- Carries three folding propeller blades on a drone motor. A flat cap above the blades completes the clamp and takes half their pull.
- Datum: the motor's top face, on the shaft's axis.
- Motor: 4 mm shaft standing 5 mm proud, flat seat 19 mm across, M2.5 threads at (0,±6).
- Blades: every 120°, the first along +x, each on an M3 screw 22.5 mm out. Roots are 12 mm wide and 4 mm thick.
- Speed 9,000 rpm, torque 0.3 N m. Each 7 g blade, with its mass centred about 75 mm out, pulls with some 470 N.
- Must run true: any eccentricity shakes the craft.
- Outdoors, dry. 100 a year.

Centrifugal pull sets the size. Hub and cap share 470 N a blade, so this plate takes 235 N at each screw. At 2 mm thick, the M3 screw presses its hole with 235 / 6 = 39 MPa, and the 12 mm wide arm beside it carries 235 / 17.8 = 13 MPa. Ordinary 6061-T6 is enough.

The arms match the width of the blade roots. They join a 20 mm centre disc with 3.5 mm fillets, since sharp corners there would start cracks.

Under the disc, a 17 mm boss, 3.3 mm high, stands on the motor's seat. The 4.03 mm bore centres the hub on the shaft. Two M2.5 screws, 12 mm apart, pass the torque.

Boss and arms lie at different heights, so the hub is milled from plate in two set-ups and anodised black.

The part in CadQuery (millimetres):

```python
"""Triple hub."""

import math

import cadquery as cq

CLEAR = {2: 2.4, 2.5: 2.9, 3: 3.4}
MOTOR_SHAFT = 4
HUB_HOLES = [(0, -6), (0, 6)]
HUB_BOSS_D = 17
HUB_BOSS_H = 3.3
HUB_T = 2
HUB_D = 20
HUB_ARM_W = 12
BLADE_AT = 22.5


def hub_plate(blades):
    plane = cq.Workplane("XY", origin=(0, 0, HUB_BOSS_H))
    plate = plane.circle(HUB_D / 2).extrude(HUB_T)
    for i in range(blades):
        arm = (
            plane.transformed(rotate=(0, 0, i * 360 / blades))
            .center(BLADE_AT / 2, 0)
            .slot2D(BLADE_AT + HUB_ARM_W, HUB_ARM_W)
            .extrude(HUB_T)
        )
        plate = plate.union(arm)
    # corners where the arms leave the round hub
    return (
        plate.edges("|Z")
        .filter(lambda e: abs(math.hypot(e.Center().x, e.Center().y) - HUB_D / 2) < 0.01)
        .fillet(3.5)
    )


blades = 3

boss = cq.Workplane("XY").circle(HUB_BOSS_D / 2).extrude(HUB_BOSS_H)

result = (
    hub_plate(blades)
    .union(boss)
    .faces(">Z")
    .workplane(origin=(0, 0, 0))
    .pushPoints(HUB_HOLES)
    .hole(CLEAR[2.5])
    .faces(">Z")
    .workplane(origin=(0, 0, 0))
    .polarArray(BLADE_AT, 0, 360, blades)
    .hole(2 * 1.55)
    .faces(">Z")
    .workplane(origin=(0, 0, 0))
    .hole(MOTOR_SHAFT + 2 * 0.015)
)
```
